We need a seat for the robot's battery, a block of 260 x 130 x 100 mm and 5 kg that lies flat with its long side across the robot. All positions are from the battery's centre. The seat stands on the chassis plate, which has M5 threads at (±146, ±22). A hold-down strap, 60 mm wide, passes over the battery, comes down 132 mm to each side and turns outward; its feet lie on the seat under the same four screws. The strap holds the battery down and sideways, and the seat must hold it fore and aft. Reckon with 100 N from a van that brakes hard. Technicians lift the battery up and take it out to the rear. 50 a year.

The strap already holds two directions, so the tray needs walls only in front and behind. I cut it from 1.9 mm steel and fold up two edges, 22 mm high and as long as the battery. They stand 134 mm apart, which gives the pack 2 mm on each side and lets it drop in. Against 100 N spread along a 260 mm wall, even if it all acts at the top, the bend sees 100 x 20 / (260 x 1.9² / 6) = 13 MPa. At each end a 60 mm wide ear reaches out to 156 mm, with two 5.5 mm holes; the strap's feet lie on it, so four screws hold both. The ends stay open, which saves two bends. It is powder coated.

The part in OpenSCAD (millimetres):

```openscad
// Battery tray.

$fn = 96;

eps = 0.01;
THIN_SHEET = 1.9;
BATTERY = [260, 130, 100];
BATTERY_BOLTS = [for (x = [146, -146], y = [22, -22]) [x, y]];
CLEAR_5 = 5.5;  // ISO 273

TRAY_W = BATTERY[1] + 2 * (2 + THIN_SHEET);
TRAY_H = 22;
BEND = 2;  // radius inside the bends
STRAP_W = 60;
STRAP_END = 156;

// A rectangle from low to high with its two bottom corners rounded.
module trough(w, low, high, r) {
    hull() {
        for (x = [-w / 2 + r, w / 2 - r])
            translate([x, low + r]) circle(r);
        translate([-w / 2, high - 1]) square([w, 1]);
    }
}

// The section of bent sheet.
module tray_section() {
    difference() {
        trough(TRAY_W, 0, TRAY_H, BEND + THIN_SHEET);
        trough(TRAY_W - 2 * THIN_SHEET, THIN_SHEET, TRAY_H + eps, BEND);
    }
}

module bores(d, places, low, high) {
    for (p = places)
        translate([p[0], p[1], low - eps])
            cylinder(d = d, h = high - low + 2 * eps);
}

difference() {
    union() {
        rotate([90, 0, 90])
            linear_extrude(BATTERY[0], center = true)
                tray_section();
        translate([-STRAP_END, -STRAP_W / 2, 0])
            cube([2 * STRAP_END, STRAP_W, THIN_SHEET]);
    }
    bores(CLEAR_5, BATTERY_BOLTS, 0, THIN_SHEET);
}
```
